Clamps a bearing pair into an end plate, and carries two rubber bumpers. Positions (across, up) from the bearing axis; depths from the plate's inner face.

- Outer ring: 17 mm across, 2.5 mm out of the plate; a shim, 14 x 17 and nominally 0.2 thick, lies on it
- With the shim chosen, 0.1 mm stays between this part and the plate
- M2.5 threads in the plate at (±11, -10) and (±14.9, 5.7); the latter two hold the bumpers, 10 mm across, feet at depth 2.28
- A 10 mm screw turns in the middle
- Trough: 30 wide, floor at -14. Rails: from 18 outward, tops at 1.3, starting at depth 1
- With the bumpers crushed, the carriage comes to depth 4.28
- Clamping 1.5 kN against 890 N of thrust; bumper blows of 1.8 kN or more over both
- Dry cell; 500 a year

Space sets the thickness: the hub may reach depth 4.28 and ends at 4.1. Its seat is 17.05 across and 2.6 deep, for 2.4 mm of ring and the 0.2 mm shim, which leaves a floor of only 1.4 mm. I estimate about 380 MPa there, and up to 520 if the ears are pulled onto the plate. So the material is 42CrMo4, bought quenched and tempered, which yields near 750; annealed it yields near 420 and could bend, and plain stainless sheet would bend.

A laser blank gives the outline; the hub is milled, and seat and holes are cut in one set-up. Nickel keeps off rust.

The body is 29 wide and ends at -13.5, which leaves 0.5 mm to the trough's walls and floor. Two round ears of 10 mm back the bumpers and pass above the rails. The flange is 2.18 thick, which with the 0.1 gap puts the bumper feet at 2.28. A 0.38 mm fillet eases the hub's root, and a 13.5 bore clears the screw.

The part in CadQuery (millimetres):

```python
"""Bearing retainer. The floor of its seat presses on the shim and the outer rings of the bearing pair. Its top face, z = 0, looks at the end plate and lies at depth 0.1; depth grows toward -z."""

import math
import cadquery as cq

LEAD_IN = 0.3  # chamfer at the mouth of the seat
CLEAR = {2: 2.4, 2.5: 2.9, 3: 3.4}
DRIVE_T = 9.5
FACE_CIRCLE = 32
BUMPER_ANGLES = (21, 159)
BEARING_D = 17
BEARING_W = 6
LIP_D = 13.5
SHIM_T = 0.2  # between the outer rings and the retainer, for a pair of full width; it is chosen to suit each pair
SHOULDER = DRIVE_T - 2 * BEARING_W  # the end face of the bearing pair, from the plate's inner face; minus is out of the plate
INNER_T = 2.28  # from the end plate to a bumper's foot
INNER_W = 29
INNER_BOTTOM = -13.5
INNER_R = 2
RETAINER_GAP = 0.1  # set by the shim: the screws pinch the outer rings, and the drive plate backs the ears when a bumper is struck
RETAINER_T = 4
RETAINER_FLANGE_T = INNER_T - RETAINER_GAP
RETAINER_HUB_D = 20
RETAINER_HUB_R = 0.38
RETAINER_TOP = 10.5
RETAINER_SEAT_D = BEARING_D + 0.05
RETAINER_SEAT = SHIM_T - SHOULDER - RETAINER_GAP
RETAINER_SCREWS = [(s * 11, -10) for s in (-1, 1)]
BUMPER_D = 10


def on_circle(d, angles):
    return [(d / 2 * math.cos(math.radians(a)), d / 2 * math.sin(math.radians(a))) for a in angles]


DRIVE_BUMPERS = on_circle(FACE_CIRCLE, BUMPER_ANGLES)


def retainer_flange():
    ears = cq.Workplane("XY").pushPoints(DRIVE_BUMPERS).circle(BUMPER_D / 2).extrude(-RETAINER_FLANGE_T)
    return (
        cq.Workplane("XY")
        .moveTo(0, (RETAINER_TOP + INNER_BOTTOM) / 2)
        .rect(INNER_W, RETAINER_TOP - INNER_BOTTOM)
        .extrude(-RETAINER_FLANGE_T)
        .union(ears)
        .edges("|Z")
        .filter(lambda e: abs(e.Center().x) < INNER_W / 2 + 0.1)
        .fillet(INNER_R)
    )


hub = cq.Workplane("XY").circle(RETAINER_HUB_D / 2).extrude(-RETAINER_T)

result = (
    retainer_flange()
    .union(hub)
    .edges(cq.selectors.RadiusNthSelector(-1))
    .edges(">Z")
    .fillet(RETAINER_HUB_R)
    .faces(">Z")
    .workplane(origin=(0, 0, 0))
    .cboreHole(LIP_D, RETAINER_SEAT_D, RETAINER_SEAT)
    .faces(">Z")
    .edges(cq.selectors.RadiusNthSelector(-1))
    .chamfer(LEAD_IN)
    .faces(">Z")
    .workplane(origin=(0, 0, 0))
    .pushPoints(DRIVE_BUMPERS + RETAINER_SCREWS)
    .hole(CLEAR[2.5])
)
```
